- Ties together the two claws of a log grapple's inner jaw, about halfway to their tips, so that they share the load.
- Datum: the jaw's pivot axis. The tie's axis is parallel to it, 245 mm toward the tips and 214 mm below.
- The claws' facing sides are flat, parallel and 252 mm apart.
- At this place each claw is 83 mm deep; its gripping edge is 39 mm from the tie's axis at the nearest point. Stems must lie on the claws, not on the tie.
- Load: up to 7.8 kN on one claw's tip, half of which has to cross to the other.
- Soil, stones and wet bark.
- One jaw in each of 150 grapples a year has it.

Half of 7.8 kN crosses the tie as a shear force, and bends it most at the claws: 3.9 kN × 126 mm = 490 N m. A round tube of 40 mm with a 5 mm wall has a section modulus of 4300 mm³, so the stress is 114 MPa in S355.

A tube also resists bending in every direction, which a flat bar would not, and bark slides off it.

With a 20 mm radius, it stays 19 mm clear of the gripping edge, so stems don't touch it. About as much of the claw remains below it, which leaves room for a weld all round.

It is sawn square to 252 mm and fits between the claws. The welds close its ends, so no water gets in.

The model, in build123d:

```python
"""Tie tube. The origin is the middle of one end, not the jaw's pivot axis; z runs along the tube, parallel to that axis."""

from build123d import *

HEAD_BOSS_L = 35
TIE_D = 40
TIE_WALL = 5
LEVER_T = 12
SIDE_PLAY = 1
BAR_T = 15
EYE_L = 94
INNER_LEVER_Y = EYE_L / 2 + SIDE_PLAY
BAR_Y = INNER_LEVER_Y + LEVER_T + SIDE_PLAY
OUTER_LEVER_Y = BAR_Y + BAR_T + SIDE_PLAY
HEAD_BOSS_Y = OUTER_LEVER_Y + LEVER_T + SIDE_PLAY
INNER_TINE_Y = HEAD_BOSS_Y + HEAD_BOSS_L + SIDE_PLAY
UP = (Align.CENTER, Align.CENTER, Align.MIN)
outside = TIE_D
bore = TIE_D - 2 * TIE_WALL
thick = 2 * INNER_TINE_Y

with BuildPart() as part:
    Cylinder(outside / 2, thick, align=UP)
    Hole(bore / 2)

result = part.part
```
